Ten robots a year each need a post that lifts a camera head and a lidar above the body.

- It stands on a 6 mm foot plate and ends under a 6 mm cap plate, 455.5 mm higher. Both are aluminium and are welded on.
- The camera head has a foot 88 mm square, which must be fully supported.
- Three warning lights, 35 × 135 mm, sit flat on its front, left and right, centred 311.5 mm above the foot plate. Each has two 2.9 mm tapping screws 120 mm apart, and a lead in the middle whose plug needs a 12 mm hole.
- Leads for lidar, camera and lights run down inside, out of the weather. They leave through a 50 mm hole in the foot plate, closed round them by a seal that stands 10 mm above the plate.
- Any water that gets in must get out.
- Load: at most 100 N sideways at the top, since a harder push tips the robot over.

Flat faces for the lights, a hollow middle for the leads and a square head on top all point to square tube. I saw it from 90 × 90 × 2 mm extruded 6063-T6, which covers the 88 mm foot of the head and welds to both plates.

Strength does not set the size. 100 N at the top make 45.6 N m at the foot, and with a section modulus of about 18,800 mm³ across the weep slot that is 2.4 MPa. The 2 mm wall is there for the tapping screws and the welds. The tube weighs about 0.86 kg.

Three faces get a 12 mm hole for the lead, with 2.3 mm pilot holes 60 mm above and below it. The rear face stays plain but for a weep slot 10 mm wide and 8 mm high, open at the tube's lower end, where water would collect. A 4 mm hole 6 mm above the foot plate would not empty the mast: its lower edge would be 4 mm above the plate, so about 20 ml would stay inside. The slot reaches down to the plate, and the weld stops on each side of it so as not to dam it. All holes are drilled in a jig, and the slot is milled with a 10 mm cutter. Paint follows after welding.

CAD program (OpenSCAD, mm):

```openscad
// Mast.

$fn = 96;

CLEARANCE = 118;
TUB_H = 111;
RIM_GAP = 2;
CREASE_Z = CLEARANCE + TUB_H + RIM_GAP;
PILLAR_H = 45;
PAN_Z = CREASE_Z + PILLAR_H;
SKIRT_H = 84;
BELT_Z = PAN_Z + SKIRT_H;
SKIN = 1.5;
LEDGE_Z = 420;
ROOF_Z = BELT_Z + LEDGE_Z + SKIN;
MAST = 90;
MAST_WALL = 2;
MAST_TOP = 1249;
PLATE_T = 6;
WEEP_W = 10;
WEEP_H = 8;
MAST_L = MAST_TOP - ROOF_Z - 2 * PLATE_T;
STROBE_Z = 1099;
STROBE_SCREW = 60;

STROBE_ANGLES = [0, 90, -90];  // front, left, right
STROBE_UP = STROBE_Z - ROOF_Z - PLATE_T;
STROBE_PILOT = 2.3;
STROBE_LEAD_D = 12;

eps = 0.01;

// Holes through each strobe face at the given heights
module strobe_holes(d, heights, length = 16) {
    for (angle = STROBE_ANGLES, z = heights)
        rotate([0, 0, angle])
            translate([0, -MAST / 2, z])
                rotate([90, 0, 0])
                    cylinder(d = d, h = length, center = true);
}

module weep_slot() {
    translate([0, MAST / 2, 0])
        rotate([90, 0, 0])
            linear_extrude(4 * MAST_WALL, center = true)
                hull()
                    for (side = [-1, 1])
                        translate([0, side * (WEEP_H - WEEP_W / 2)])
                            circle(d = WEEP_W);
}

module mast() {
    bore = MAST - 2 * MAST_WALL;
    difference() {
        linear_extrude(MAST_L)
            offset(r = MAST_WALL)
                square(bore, center = true);
        translate([0, 0, -eps])
            linear_extrude(MAST_L + 2 * eps)
                square(bore, center = true);
        strobe_holes(STROBE_LEAD_D, [STROBE_UP]);
        strobe_holes(STROBE_PILOT, [for (side = [-1, 1]) STROBE_UP + side * STROBE_SCREW]);
        // Weep slot in the rear face, open at the lower end; the foot's weld stops on each side of it
        weep_slot();
    }
}

mast();
```
